Each vacuum gripper has two hollow bars, and this part closes one end of each and feeds it with air; we need 600 a year. From the centre of the bar's end, which is 130 wide and 48 high, there are M5 threads at (±58, ±17) mm. Its chamber is open to at least ±52 across between 10 below and 9 above. Two ejector cartridges must reach 70 mm into the chamber with bodies of Ø16, seal in Ø13 bores, take air at a neck 6 to 16 mm from the plate's inner face, and blow out at its outer face. Two hoses come from above, one for the ejectors through a G1/4 fitting, one for blow-off air through a G1/8 fitting straight into the chamber. Air arrives at up to 6 bar; the chamber holds about half a bar of vacuum.

One block can be end cover, ejector holder and manifold at once, which saves hoses at a moving tool. It is milled from 22 mm flat 6061, with the air ways drilled from three sides. The thickness follows from the G1/4 thread: 13.2 mm across, it leaves 4.4 mm of wall on each side.

The ejector bores stand at ±17 mm, so the Ø16 bodies clear each other by 18 mm. One 6.8 mm gallery, drilled from the side at mid-thickness, crosses both bores 11 mm from the inner face, in the middle of the ejectors' necks. An M8 plug closes its mouth. The G1/4 inlet comes down on one of the bores, so a single hose feeds both. Its 11.8 mm core drill stops 13 mm down, and a 6.8 mm hole goes on from there and opens the bore from 7.6 to 14.4 mm, within the neck. Run on into the bore, the core drill would open it from 5.1 to 16.9 mm, which is 0.9 mm past the neck at each end: it would cut into the ejector's outer sealing land, and air at 6 bar could leak out at the face.

Blow-off air has its own hole at −44 mm and a 5 mm outlet into the chamber, apart from the gallery. The four screw heads sit in pockets 3 mm deep, open to the edge.

CAD program (FreeCAD, mm):

```python
"""Inlet plate."""

import math
import FreeCAD as App
import Part
from FreeCAD import Vector

WIDTH, HEIGHT, INLET = 130, 48, 22
SCREW = (58, 17)
PORT_Y, BLOW_Y = 17, 44
G_EIGHTH, G_QUARTER = 9.73, 13.16  # ISO 228 G1/8 and G1/4
PITCH = {G_QUARTER: 1.337}
CLEAR = {5: 5.5}
DRILL_POINT = math.tan(math.radians(20))


def corners(width, height):
    return [(x * width / 2, y * height / 2) for x in (-1, 1) for y in (-1, 1)]


def drill(shape, places, d, depth):
    """Plain holes into the shape; each place is a point and the direction of drilling."""
    for point, direction in places:
        shape = shape.cut(Part.makeCylinder(d / 2, depth, point, direction))
    return shape


def blind(shape, places, d, depth, tapped=True):
    """Blind holes that end in the drill's point; under a thread the core hole runs on for three pitches."""
    core, bottom = (round(d - PITCH[d], 1) / 2, depth + 3 * PITCH[d]) if tapped else (d / 2, depth)
    shape = drill(shape, places, d, depth)
    if tapped:
        shape = drill(shape, places, 2 * core, bottom)
    for point, direction in places:
        shape = shape.cut(Part.makeCone(core, 0, core * DRILL_POINT, point + direction * bottom, direction))
    return shape


END_SCREWS = corners(2 * SCREW[0], 2 * SCREW[1])


def end_block(thick):
    y, z = WIDTH / 2, HEIGHT / 2
    block = Part.makeBox(WIDTH, HEIGHT, thick, Vector(-y, -z, 0))
    for side, radius in ((-1, 2), (1, 3)):
        edges = [e for e in block.Edges
                 if e.BoundBox.ZLength > thick / 2 and abs(e.CenterOfMass.y - side * z) < 0.01
                 and abs(abs(e.CenterOfMass.x) - y) < 0.01]
        block = block.makeFillet(radius, edges)
    return block


def screw_slot(x, y, z, depth):
    """A slot for a screw head, round at the screw and open at the plate's side."""
    side = math.copysign(1, x)
    outside = side * (WIDTH - SCREW[0])
    a, b = Vector(outside, y - 5, z), Vector(x, y - 5, z)
    c, d = Vector(x, y + 5, z), Vector(outside, y + 5, z)
    wire = Part.Wire([
        Part.LineSegment(a, b).toShape(),
        Part.Arc(b, Vector(x - side * 5, y, z), c).toShape(),
        Part.LineSegment(c, d).toShape(),
        Part.LineSegment(d, a).toShape(),
    ])
    return Part.Face(wire).extrude(Vector(0, 0, depth))


def end_plate(thick):
    plate = end_block(thick)
    plate = drill(plate, [(Vector(x, y, 0), Vector(0, 0, 1)) for x, y in END_SCREWS], CLEAR[5], thick)
    for x, y in END_SCREWS:
        plate = plate.cut(screw_slot(x, y, thick - 3, 3))
    return plate


EJECTOR_PLACES = [(Vector(side * PORT_Y, 0, 0), Vector(0, 0, 1)) for side in (-1, 1)]
AIR_INLET, BLOW_INLET = ((Vector(-y, HEIGHT / 2, INLET / 2), Vector(0, -1, 0)) for y in (PORT_Y, BLOW_Y))
GALLERY = (Vector(WIDTH / 2, 0, INLET / 2), Vector(-1, 0, 0))
BLOW_OUTLET = (Vector(-BLOW_Y, 7, 0), Vector(0, 0, 1))

part = end_plate(INLET)
part = drill(part, EJECTOR_PLACES, 13, INLET)
# Air reaches both ejectors by a plugged gallery; blow-off air goes straight into the chamber
part = blind(part, [AIR_INLET], G_QUARTER, 9)  # its core hole ends short of the ejector's bore
part = drill(part, [AIR_INLET], 6.8, HEIGHT / 2)  # narrower than the ejector's neck, to spare the sealing lands
part = drill(part, [GALLERY], 8, 10)
part = drill(part, [GALLERY], 6.8, WIDTH / 2 + PORT_Y)
part = drill(part, [BLOW_INLET], G_EIGHTH, 8)
part = blind(part, [BLOW_INLET], 8.8, 22, tapped=False)
part = drill(part, [BLOW_OUTLET], 5, INLET / 2)

result = part.removeSplitter()
Part.show(result)
```
